- Seals a plastic cap on the cast housing of a robot joint against dust and coolant mist, IP64, from -20 to 45 °C.
- The housing is a tube of 58 mm outer and 54 mm inner radius, cut off at 25° from square. The cap's rim lies parallel to that cut, 1.3 mm above it. Its face runs from radius 55.5 to 58.7 mm.
- Tabs on the cap reach into the housing, out to radius 53.6.
- Only three M3 screws, on an 82 mm circle inside the cap, press the rim down. The cap is thin PC-ABS and mustn't bow.
- The cap comes off for service and goes back by hand; nothing loose should fall into the electronics.
- Three in each arm, 1,500 a year.

Three screws far inside the rim can give only a light, uneven squeeze, so solid rubber is out. I use soft closed-cell nitrile (NBR) foam, 2 mm thick, pressed to 1.3. The cap's rim presses only the outer 2.5 mm of the strip, about 1,000 mm². At roughly 0.1 MPa that needs 100 N, or 33 N a screw, which the thin cap can bear. The 0.7 mm of squeeze also takes up some waviness of the moulded rim.

The coolant mist decides the rubber. EPDM foam would be as soft, but it swells and softens in mineral oil, which most coolants carry. Nitrile withstands the oil, and common grades still flex at -20 °C.

A round tube cut at a slant has an elliptic end, so the ring is an ellipse: 128 × 116 mm outside, flush with the housing. Its opening clears the cap's tabs by 0.5 mm at the sides. The strip is about 4 mm wide all round.

It is cut flat from self-adhesive sheet with a steel-rule die, which is cheap tooling for a flat ring. The adhesive side goes on the cap, so the gasket leaves with it.

The model, in FreeCAD:

```python
"""Large cap gasket."""

import math
import FreeCAD as App
import Part
from FreeCAD import Vector

SLANT = 25  # of the seam between housing and cap
r = 58
room_r = 54  # cored room
GASKET = 2  # closed-cell nitrile (NBR) foam, free

stretch = 1 / math.cos(math.radians(SLANT))


def elliptic_disc(major, minor):
    ellipse = Part.Ellipse(Vector(0, 0, 0), major, minor)
    return Part.Face(Part.Wire(ellipse.toShape())).extrude(Vector(0, 0, GASKET))


part = elliptic_disc(r * stretch, r).cut(elliptic_disc(room_r * stretch + 0.2, room_r + 0.1))

result = part
Part.show(result)
```
